Please design the size 20 flat suction cup for a pick-and-place arm that lifts single sheets of paper and film.

Take the arm's seat face as the datum. A barbed stem points down from it, 6 mm across and 6.5 mm long, with a barb of 6.7 mm. The cup must seal and hold on this stem, and come off by hand without tools. Its relaxed sealing edge may lie at most 12 mm below the datum.

It must hold 8.5 N at −0.6 bar on a free patch of work 24 mm across. Sheets can lie 5° out of square. They must not crease or block the air passage, which needs 3 mm clear. Nothing may transfer that spoils later printing.

Use is indoors, dry and free of oil. We need 100,000 a year at under €0.25 each.

At −0.6 bar, 8.5 N needs an effective circle of 13.4 mm. A 13.2 mm floor with a conical lip sealing at 20 mm gives that and more. Flattened, the lip measures about 21 mm, inside the 24 mm patch.

One compression moulding in natural rubber, 40 Shore A, keeps the cost down and avoids silicone traces. The lip is 0.8 mm thick, the least our presses fill in this rubber, and thins to 0.3 mm over its last 1.5 mm.

The 4 mm socket stretches by 50% on the stem, which grips and seals without a clamp. It is 7.4 mm deep, so that the neck can reach the seat face first. Total height is 10.4 mm.

Four curved ribs and four straight bars, all 0.4 mm high, carry the sheet. Their staggered gaps lead air to the 3.5 mm hole. A 0.8 mm fillet joins neck and floor, where the cup flexes on slanted work. Two small beads ring the neck.

The model, in CadQuery:

```python
"""Cup 20."""

from math import atan2, cos, sin, tan
import cadquery as cq

RIBS = 4  # supports in each ring
RIB_CORNER = 0.35  # corner radius of a curved rib, as a share of its width
BAR_CORNER_R = 0.2
BEAD_R = 0.3
BEAD_DROPS = (1.0, 1.9)  # below the neck's end
NECK_EDGE_R = 0.3
LEAD_IN_R = 0.3  # at the socket's mouth, for the fitting's barb

# The sizes of the cup. Its axis is z, and its lip stands on z = 0.
seal_d = 20
height = 10.4
stroke = 1.5  # lip plane to rib tips
lip_wall = 0.8  # thickness where the lip leaves the floor
lip_edge = 0.3  # thickness at the sealing edge
lip_taper = 1  # the lip thins to its edge over this length only, so that it fills
floor_d = 13.2
floor_t = 1.1
neck_d = 10
root_r = 0.8
socket_d = 4  # grips the G1/8 fitting's stem, 6 across and 6.5 long with a barb of 6.7
socket_depth = 7.4
hole_d = 3.5
ring_d = 10.4  # centre line of the ring of curved ribs
rib_w = 1
rib_h = 0.4
rib_gap = 1.2
lip_blend_r = 2  # blends the taper into the lip's straight back
bar_circle_d = 5.4  # straight ribs round the hole
bar_length = 2.8

floor_z = stroke + rib_h
back_z = floor_z + floor_t
step_z = height - socket_depth
slope = atan2(floor_z, (seal_d - floor_d) / 2)
back_r = floor_d / 2 + lip_wall / sin(slope) - floor_t / tan(slope)


def lip_point(along, above):
    """Radius and height of a point so far up the sealing cone from its edge, and so far into the rubber."""
    return seal_d / 2 - along * cos(slope) + above * sin(slope), along * sin(slope) + above * cos(slope)


rim = lip_point(0, lip_edge)
lip_crown = lip_point(lip_taper, lip_wall)
root = (neck_d / 2, back_z)
neck_edge = (neck_d / 2, height)
mouth = (socket_d / 2, height)

# Lip, floor and neck, with the stepped air passage
profile = cq.Sketch().polygon(
    [
        (hole_d / 2, floor_z),
        (floor_d / 2, floor_z),
        (seal_d / 2, 0),
        rim,
        lip_crown,
        (back_r, back_z),
        root,
        neck_edge,
        mouth,
        (socket_d / 2, step_z),
        (hole_d / 2, step_z),
        (hole_d / 2, floor_z),
    ]
)
for corner, radius in (
    (lip_crown, lip_blend_r),
    (root, root_r),
    (neck_edge, NECK_EDGE_R),
    (mouth, LEAD_IN_R),
):
    profile = profile.vertices(cq.selectors.NearestToPointSelector((*corner, 0))).fillet(radius).reset()
profile = (
    profile.push([(neck_d / 2, height - drop) for drop in BEAD_DROPS])
    .circle(BEAD_R)
    .reset()
    .clean()
)
cup = cq.Workplane("XZ").placeSketch(profile).revolve(360, (0, 0, 0), (0, 1, 0))

# A broken ring carries the sheet; its gaps lead the air to the hole
gaps = (
    cq.Workplane("XY", origin=(0, 0, floor_z))
    .polarArray(ring_d / 2, 0, 360, RIBS)
    .rect(2 * rib_w, rib_gap)
    .extrude(-rib_h)
)
ribs = (
    cq.Workplane("XY", origin=(0, 0, floor_z))
    .circle((ring_d + rib_w) / 2)
    .circle((ring_d - rib_w) / 2)
    .extrude(-rib_h)
    .cut(gaps)
    .edges("|Z")
    .fillet(RIB_CORNER * rib_w)
)

# The inner supports are straight
bars = (
    cq.Workplane("XY", origin=(0, 0, floor_z))
    .polarArray(bar_circle_d / 2, 0, 360, RIBS)
    .rect(rib_w, bar_length)
    .extrude(-rib_h)
    .edges("|Z")
    .fillet(BAR_CORNER_R)
)

result = cup.union(ribs).union(bars)
```
